Joint for a drone's cage, ten in each drone, so 800 a year. Six solid carbon rods of 2.5 mm meet here. Datum: the crossing of their axes, in mm. The axes run from it through (−121.3, ±105.5, 96), (−27.7, ±159.5, −25) and (45.7, ±93.7, −155). The rods' ends stand 5.6, 5.9 and 5.4 from the datum, in that order. The outside of the cage lies toward (0.89, 0, 0.45). Some of the neighbouring joints are already in place during assembly, so rods must be able to enter sideways from the outside. If the drone hits a pipe with this joint, a rod may push with up to 580 N, at which the shortest buckle. Every gram counts ten times. Outdoor use, hosed down.

The rods leave at three different slopes, so there is no simple parting line for a mould. Powder printing in PA12 doesn't mind, and many fit in one build.

Each rod gets a finger reaching 19 mm from the centre, tapering from 6.2 to 4.8 mm, round a 2.8 mm bore. That leaves 1 mm of wall at the tip. The length follows from the glue: about 13 mm of rod inside gives 2.5π × 13 = 102 mm², and 580 N is then 5.7 MPa.

Every bore opens to the outside of the cage through a 2.2 mm slot, so a 2.5 mm rod snaps in sideways and holds while the next ones go in. Its floor lies 0.1 mm behind the rod's end and sets the spacing of the joints. All neighbouring fingers stand less than 70° apart, and a scooped web of 2.4 mm ties each pair.

The part in OpenSCAD (millimetres):

```openscad
// Six-way node.

$fn = 96;

// radius, azimuth, height over the equator
NODE = [304, 0, 155];
NEIGHBOURS = [  // the nodes that its rods lead to, in turn round the node
    [211, 30, 251], [211, 330, 251],    // crown
    [319, 330, 130],                    // upper five
    [362, 345, 0], [362, 15, 0],        // equator
    [319, 30, 130]];                    // upper five
ROD_LENGTHS = [152, 176, 200, 206];
SOCKET_D = 2.8;  // a rod snaps into its socket through a slot, which its epoxy then fills
SOCKET_SLOT = 2.2;
ROD_END_PLAY = 0.1;
HUB_R = 3.9;
FINGER_ROOT_D = 6.2;
FINGER_TIP_D = 4.8;
WEB_T = 2.4;  // a web blends into its fingers at this share of their length, so far from their axes
WEB_REACH = 0.8;
WEB_FLANK = 1.9;
FINGER_SIX = 19;
TIP_PAD_D = 28;

function unit(v) = v / norm(v);
function polar(r, angle) = [r * cos(angle), r * sin(angle)];
function position(n) = concat(polar(n[0], n[1]), n[2]);

out = position(NODE);  // from the cage's centre
rods = [for (n = NEIGHBOURS) position(n) - out];

function rod_length(rod) = max([for (length = ROD_LENGTHS) if (length < norm(rod) - 2 * HUB_R) length]);

// Turns z along z_dir, and x as near to x_dir as that allows.
module frame(x_dir, z_dir) {
    z = unit(z_dir);
    x = unit(x_dir - z * (x_dir * z));
    y = cross(z, x);
    multmatrix([
        [x[0], y[0], z[0], 0],
        [x[1], y[1], z[1], 0],
        [x[2], y[2], z[2], 0],
        [0, 0, 0, 1]])
        children();
}

module web_outline(angle, reach) {
    half = angle / 2;
    centre = polar(reach / cos(half), half);
    difference() {
        polygon([[0, 0], [reach, 0], centre, polar(reach, angle)]);
        translate(centre) circle(reach * tan(half) - WEB_FLANK);
    }
}

// Hub, one finger a rod, and webs between neighbouring fingers.
module star(finger) {
    sphere(HUB_R);
    for (rod = rods)
        frame(out, rod)
            translate([0, 0, 2])
                cylinder(h = finger - 2, r1 = FINGER_ROOT_D / 2, r2 = FINGER_TIP_D / 2);
    for (i = [0 : len(rods) - 1]) {
        a = unit(rods[i]);
        b = unit(rods[(i + 1) % len(rods)]);
        frame(a, cross(a, b))
            linear_extrude(height = WEB_T, center = true)
                web_outline(acos(a * b), finger * WEB_REACH);
    }
}

// A bore with two lips, and a lead-in beyond them.
module socket_section() {
    lip = SOCKET_SLOT / 2;
    r = SOCKET_D / 2;
    half = [[0, lip], [r + 0.2, lip], [r + 1.2, r], [TIP_PAD_D / 2, r]];
    circle(r);
    polygon(concat(half, [for (i = [len(half) - 1 : -1 : 0]) [half[i][0], -half[i][1]]]));
}

// Each socket's floor is a stop for its rod's end.
module sockets(finger) {
    for (rod = rods) {
        floor_z = (norm(rod) - rod_length(rod)) / 2 - ROD_END_PLAY;
        frame(out, rod)
            translate([0, 0, floor_z])
                linear_extrude(height = finger)
                    socket_section();
    }
}

difference() {
    star(FINGER_SIX);
    sockets(FINGER_SIX);
}
```
